The hand of our robot must come off the forearm as one unit, still full of oil. This part is its rear end. Take the forearm's end face as datum: flat, 158 mm outside, 110 mm bore, and free to be tapped.

A round plate of 110 mm centres the two; it stands 4 mm out of that face, and its 58 mm hub reaches 14 mm out. The plate belongs to the hand, and has holes for four M4 screws on 84 mm, at 45° to the vertical. 51 mm ahead of the face sits a strain-wave reducer: body 94 mm, reaching 29 mm back, with twelve M4 screws on 107 mm, the first 15° from the horizontal. They also hold its seal cap, which a 3 mm pin clocks; the pin is on the same circle, level with the axis, on the right as seen from the forearm. A shaft of 30 mm passes through the middle.

The reducer twists with up to 137 N m. Vertical bending cannot exceed the elbow drive's peak, 1,029 N m; sideways, take the base drive's peak, 1,960 N m. Oil is filled and drained here. 400 yearly.

The part is a short, thick-walled ring with a flange, so I sand-cast it in A356, standing on the flange, and machine both ends.

The back has a 110 mm recess, 4 mm deep, that centres on the plate. The front is bored 94 mm for the reducer. Between them stays a web 17 mm thick, whose 70 mm hole clears the plate's hub. Four M4 threads in the web hold the plate, so it leaves with the hand and keeps the oil in.

A 9 mm flange, spot-faced to 8 mm under the heads, takes sixteen M6 screws on a 140 mm circle, grouped above and below. Under 1,029 N m of vertical bending the outermost gets about 1.5 kN, far below its preload. Under 1,960 N m sideways the outermost gets about 3.9 kN, still well below the 9 kN or so of an M6 of class 8.8. Two M5 threads in the flange jack the hand off its fit.

Two M10 × 1 ports, one on top and one underneath, fill and drain the gear. Twelve M4 threads and a pin hole in the front face take the reducer and its cap.

The model, in CadQuery:

```python
"""Wrist root. x runs ahead along the forearm and z up; the origin is the wrist's centre, 258 mm ahead of the forearm's end face."""

import math
import cadquery as cq

FOREARM_L = 670
STOCK, LEAD_IN = 3, 0.5  # machining stock of castings, chamfer of seats
REAM_SHORT = 0.6  # a reamer stops so far above the drill's cone
PITCH = {3: 0.5, 4: 0.7, 5: 0.8, 6: 1, 8: 1.25, 10: 1.5, 12: 1.75, 16: 2, 20: 2.5}
TAP_DRILL = {3: 2.5, 4: 3.3, 5: 4.2, 6: 5, 8: 6.8, 10: 8.5, 12: 10.2, 16: 14, 20: 17.5}
CLEAR = {3: 3.4, 4: 4.5, 5: 5.5, 6: 6.6, 8: 9, 10: 11, 12: 13.5, 16: 18, 20: 22}
SMALL_DOWEL = (3, 20)
WAVE4_CASE_R, WAVE4_BODY_D, WAVE4_BACK = 53.5, 94, 29
WAVE_SCREWS = 12
ARM_END = 412
ROOT_SCREW_R = 70
PLATE_D = 110
PLATE_SCREW_R = 42
ROOT_X = ARM_END - FOREARM_L
ROOT_FLANGE_T = 8
A4_SEAT_X = -207


def polar(r, angle):
    return r * math.cos(math.radians(angle)), r * math.sin(math.radians(angle))


def stepped(d, depth, core, deep):
    """The room of a blind hole, down from the origin, with the core drill's cone at its end."""
    tip = deep + core / 2 * math.tan(math.radians(20))
    return (
        cq.Workplane("XZ")
        .polyline([(0, 0), (0, -tip), (core / 2, -deep), (core / 2, -depth), (d / 2, -depth), (d / 2, 0)])
        .close()
        .revolve(360, (0, 0, 0), (0, 1, 0))
        .val()
    )


def tapped(d, depth):
    return stepped(d, depth, TAP_DRILL[d], depth + 2 * PITCH[d])


ROOT_SPOTS = [polar(ROOT_SCREW_R, a + half) for half in (0, 180) for a in (30, 45, 60, 75, 105, 120, 135, 150)]
A4_SEAT = cq.Workplane("YZ", origin=(A4_SEAT_X, 0, 0))
ROOT_BACK = cq.Workplane(cq.Plane((ROOT_X, 0, 0), (0, 1, 0), (-1, 0, 0)))
PLATE_SEAT = ROOT_BACK.workplane(offset=-4)
SPOT_TOP = cq.Workplane("YZ", origin=(ROOT_X + ROOT_FLANGE_T + 3, 0, 0))

# the casting
back, flange, front = ROOT_X - 2, ROOT_X + ROOT_FLANGE_T + 1, A4_SEAT_X + 2
section = (
    cq.Sketch()
    .polygon([(back, 32), (back, 78.5), (flange, 78), (flange, 63.5), (front, 61), (front, 45), (-234, 44), (-234, 33), (back, 32)])
    .vertices(cq.selectors.NearestToPointSelector((flange, 78, 0)))
    .fillet(1.5)
    .reset()
    .vertices(cq.selectors.NearestToPointSelector((flange, 63.5, 0)))
    .fillet(1)
    .reset()
)
body = cq.Workplane("XY").placeSketch(section).revolve(360, (0, 0, 0), (1, 0, 0))

# a flat boss on each side
boss_outline = (
    cq.Sketch()
    .polygon([(0, -17), (42, -14.5), (42, 14.5), (0, 17), (0, -17)])
    .vertices("<X")
    .fillet(6)
    .reset()
    .vertices(">X")
    .fillet(14)
    .reset()
)
boss = (
    cq.Workplane("XZ", origin=(flange - 9, -54, 0))
    .placeSketch(boss_outline)
    .extrude(20)
    .faces("<Y")
    .edges()
    .fillet(5)
    .rotate((flange - 9, -54, 0), (flange - 9, -54, 1), 3)
)
root = body.union(boss).union(boss.mirror("XZ"))

# end faces and bores
root = (
    root.cut(ROOT_BACK.circle(164 / 2).extrude(STOCK + 1))
    .cut(A4_SEAT.circle(128 / 2).extrude(STOCK + 1))
    .copyWorkplane(ROOT_BACK)
    .hole(PLATE_D, 4)
    .copyWorkplane(ROOT_BACK)
    .hole(70, 4 + 18)
    .copyWorkplane(A4_SEAT)
    .hole(WAVE4_BODY_D, WAVE4_BACK + 1)
    .faces("<X")
    .edges(cq.selectors.RadiusNthSelector(0))
    .chamfer(LEAD_IN)
    .faces(">X")
    .edges(cq.selectors.RadiusNthSelector(0))
    .chamfer(LEAD_IN)
)

# screws of the plate and of the gear's case
plate_screw, case_screw = tapped(4, 10), tapped(4, 12)
cap_dowel = stepped(SMALL_DOWEL[0], 7, SMALL_DOWEL[0] - 0.2, 7 + REAM_SHORT)  # it clocks the cap that carries an axis's zero
root = (
    root.copyWorkplane(PLATE_SEAT)
    .polarArray(PLATE_SCREW_R, 45, 360, 4)
    .cutEach(lambda loc: plate_screw.moved(loc), True)
    .copyWorkplane(A4_SEAT)
    .polarArray(WAVE4_CASE_R, 15, 360, WAVE_SCREWS)
    .cutEach(lambda loc: case_screw.moved(loc), True)
    .copyWorkplane(A4_SEAT)
    .pushPoints([(-WAVE4_CASE_R, 0)])
    .cutEach(lambda loc: cap_dowel.moved(loc), True)
)

# flange screws with their spot faces
root = (
    root.copyWorkplane(SPOT_TOP)
    .pushPoints(ROOT_SPOTS)
    .cboreHole(CLEAR[6], 11, 3)
    .copyWorkplane(ROOT_BACK)
    .pushPoints([(0, ROOT_SCREW_R), (0, -ROOT_SCREW_R)])
    .hole(5, 11)  # to jack the wrist off
)

# oil ports, M10x1, above and below
for way in (1, -1):
    port = cq.Workplane(cq.Plane((-238, 0, way * (61 + 4)), (1, 0, 0), (0, 0, way)))
    root = (
        root.copyWorkplane(port)
        .cboreHole(10, 15, 4, 4 + 11)
        .copyWorkplane(port)
        .hole(10 - 1, 4 + 30)
    )

result = root
```
